The dry housing of an underwater vehicle needs its barrel: a tube that keeps 150 m of sea, 1.5 MPa, off the electronics. Measured from its front face, the rear closure's shoulder bears at 280 mm. Each closure enters 26 mm as a 99.9 mm plug, stepped up to 101.3 mm over the 8 mm next to its shoulder, with two 3 mm O-rings, 12 to 23 mm in, and is locked by two opposite M3 screws 4.5 mm from the face. The contents slide through and need 97.5 mm clear. Two cradles with straps over the tube, both 12.7 mm wide and bored 106.4 mm, hold it at 79 and 225 mm and must also keep it from sliding. A foam block above leaves a tunnel of 56.5 mm radius, wider at the straps. 100 a year.

Stock 6061 tube of 107.95 mm with a 4.76 mm wall leaves 98.4 mm inside, enough for the contents, and fits the foam's tunnel. Only the ends and two seats need turning.

Each end is bored to 100 mm for the O-rings, which leaves 3.97 mm of wall: 1.5 x 108 / (2 x 3.97) = 20 MPa. Buckling, by the usual short-tube formula at that wall, lies near 20 MPa of outside pressure, so neither governs.

The lock holes could cut the O-rings on their way in. The first 8.5 mm are therefore opened to 101.4 mm, which also takes the plug's 101.3 mm step; an O-ring on its plug measures 101.2 mm and passes the holes without touching. A short cone of about 20 degrees then squeezes it into the bore.

Outside, two grooves of 106.4 mm diameter and 13 mm width take the cradles. They are under 0.8 mm deep, yet their shoulders stop the tube from sliding.

The model, in CadQuery:

```python
"""Electronics tube. z = 0 is its front face, and the tube runs to z = -280."""

import cadquery as cq

CLEAR = {2.5: 2.9, 3: 3.4, 4: 4.5, 5: 5.5, 6: 6.6}
BREAK = 0.5  # lead-in chamfer
SIDES = (-1, 1)
PLUG_L = 26
PLUG_STEP = 8
MOUTH = 0.7
LOCK_Z = -4.5
TUBE_Y = (-152, 128)
TUBE_D, TUBE_WALL, TUBE_BORE = 107.95, 4.76, 100
TUBE_L = TUBE_Y[1] - TUBE_Y[0]
CRADLE_Y = 73
SEAT_D, SEAT_W = 106.4, 13  # cradles and straps sit in grooves of the tube
SEAT_EDGES = [TUBE_Y[0] + side * CRADLE_Y + SEAT_W / 2 for side in SIDES]


def socket(bore, stock_bore):
    """The inside of a tube's end, from its face inward: H8 seal bore behind a 20 degree lead-in."""
    r, mouth = bore / 2, bore / 2 + MOUTH
    return [(mouth + BREAK, 0), (mouth, -BREAK), (mouth, -PLUG_STEP - BREAK), (r, -PLUG_STEP - BREAK - 2), (r, -PLUG_L - 1), (stock_bore / 2, -PLUG_L - 2)]


def ring(bore, d, width):
    return cq.Workplane("XY").circle(d / 2).circle(bore / 2).extrude(width)


d = TUBE_D
stock_bore = TUBE_D - 2 * TUBE_WALL
bore = TUBE_BORE
length = TUBE_L
seats = SEAT_EDGES

end = [(d / 2, -BREAK), (d / 2 - BREAK, 0), *socket(bore, stock_bore)]
pipe = (
    cq.Workplane("XZ")
    .polyline(end + [(r, -length - z) for r, z in reversed(end)])
    .close()
    .revolve(360, (0, 0, 0), (0, 1, 0))
)
lock_holes = (
    cq.Workplane("YZ")
    .pushPoints([(0, LOCK_Z), (0, -length - LOCK_Z)])
    .circle(CLEAR[3] / 2)
    .extrude(d, both=True)
)
pipe = pipe.cut(lock_holes)
for edge in seats:
    pipe = pipe.cut(ring(SEAT_D, 2 * d, SEAT_W).translate((0, 0, edge - SEAT_W)))

result = pipe
```
